The blade is the shutter under a portable toilet's bowl. Pulled forward, it opens a 75 mm outlet; shut, it keeps waste and gas in the tank below.

Take the rails' top face as z = 0, under the outlet's centre, with y to the rear.
- Side walls stand 100.6 mm apart, with rail ledges 6 mm wide. The track runs from y = -148 to 62, and a fixed plate lies at z = 5.
- The main rubber lip is a ring of 40.5 to 42 mm radius, free at z = 3. It wants 0.5 to 1.5 mm of lift.
- A vent's rubber lip, of 3.1 to 3.8 mm radius, hangs at x = 38.5, y = -46, free at z = 3.6. It must open well before the main lip does.
- An 8 mm rod comes from the front at z = -7. It ends at y = -45 and has a vertical 3.1 mm hole at y = -50 for a 3 mm pin. It pulls with up to 200 N, over 92 mm, until the blade meets the track's end.

Solids must not jam it on closing. Wet waste, 0 to 60 °C; 50,000 a year.

At 4 mm thick, the blade lifts the main lip by 1 mm and the vent's by 0.4 mm. It is injection-moulded in polypropylene, which stands the waste and slides wet, with a polished sealing face.

It is 100 mm wide and runs from y = -56 to 58. After 92 mm the middle of its rear edge stands at -37.5, just clear of the outlet. That edge is hollowed to a 250 mm radius and bevelled on top, so on closing it lifts the lip a little at a time.

A slot 3 x 12 mm reaches the vent after about 3 mm of pull, while the main lip holds to 9 mm. So gas escapes first.

The rod's socket hangs under the front edge, and a pocket from above, outside the main lip, keeps its walls thin: 2.4 mm above and below the rod, 2.5 mm at its sides and 2.2 mm behind its end. The pin is a press fit in the first two: 200 N over 2 x 2.4 x 3 mm is 14 MPa.

The model, in CadQuery:

```python
"""Blade. Its origin is under the bowl's outlet, on its lower face."""

from math import radians, tan
import cadquery as cq

BLADE_W = 100
BLADE_T = 4
BLADE_Z = 137
BLADE_FRONT = -56
BLADE_REAR = 58
EDGE_R = 250
EDGE_SAG = 3.5
ROD_D = 8
ROD_Z = 130
ROD_ENDS = (-192, -45)
ROD_PINS = (-180, -50)
ROD_PIN_D = 3
VENT_AT = (38.5, -46)
VENT_D = 8
VENT_SLOT = (3, 12)
SHEET = 2.5
PRESS = 0.04


def lean(height, draft):
    return abs(height) * tan(radians(draft))


def pad(width, length, radius, z0, z1, at=(0, 0), draft=1):
    """A round-cornered block of that size at z0; it narrows toward z1."""
    sections = [
        cq.Sketch()
        .rect(width - 2 * less, length - 2 * less)
        .vertices()
        .fillet(radius - less)
        .moved(cq.Location(cq.Vector(0, 0, z)))
        for z, less in ((z0, 0), (z1, lean(z1 - z0, draft)))
    ]
    return cq.Workplane("XY", origin=(*at, 0)).placeSketch(*sections).loft(ruled=True)


rod, wall = ROD_Z - BLADE_Z, ROD_D / 2 + SHEET
blade = pad(BLADE_W, BLADE_REAR - BLADE_FRONT, 3, 0, BLADE_T, (0, (BLADE_FRONT + BLADE_REAR) / 2))

# The concave, bevelled leading edge lifts the seal's lip a little at a time
leading_edge = (
    cq.Workplane("XZ", origin=(0, BLADE_REAR - EDGE_SAG + EDGE_R, 0))
    .polyline([(0, 0), (EDGE_R, 0), (EDGE_R + 0.1, BLADE_T / 2), (EDGE_R + 3, BLADE_T), (0, BLADE_T)])
    .close()
    .revolve(360, (0, 0, 0), (0, 1, 0))
)
blade = blade.cut(leading_edge)

# Pulled 3, this slot opens the vent; the main seal still holds up to 9
blade = blade.cut(
    pad(*VENT_SLOT, 1.4, BLADE_T, 0, (VENT_AT[0], VENT_AT[1] + VENT_D / 2 + 2 + VENT_SLOT[1] / 2))
)

# The rod's socket, cored from above in front of the seal
boss = pad(2 * wall + 0.5, 13, 3, 1, rod - wall, (0, ROD_PINS[1] + 0.8)).faces("<Z").edges().fillet(2)
core = pad(ROD_D, 9, 2, BLADE_T, rod + wall, (0, ROD_PINS[1] + 0.5))
floor, mouth = ROD_ENDS[1], BLADE_FRONT - 1
socket_r = (ROD_D + 0.15) / 2
rod_socket = (
    cq.Workplane("XY", origin=(0, 0, rod))
    .polyline([(0, floor), (socket_r, floor), (socket_r + lean(mouth - floor, 0.6), mouth), (0, mouth)])
    .close()
    .revolve(360, (0, 0, 0), (0, 1, 0))
)
blade = blade.union(boss).cut(core).cut(rod_socket)

pin_hole = (
    cq.Workplane("XY", origin=(0, ROD_PINS[1], 0))
    .circle((ROD_PIN_D - PRESS) / 2)
    .extrude(30, both=True)
)
result = blade.cut(pin_hole)
```
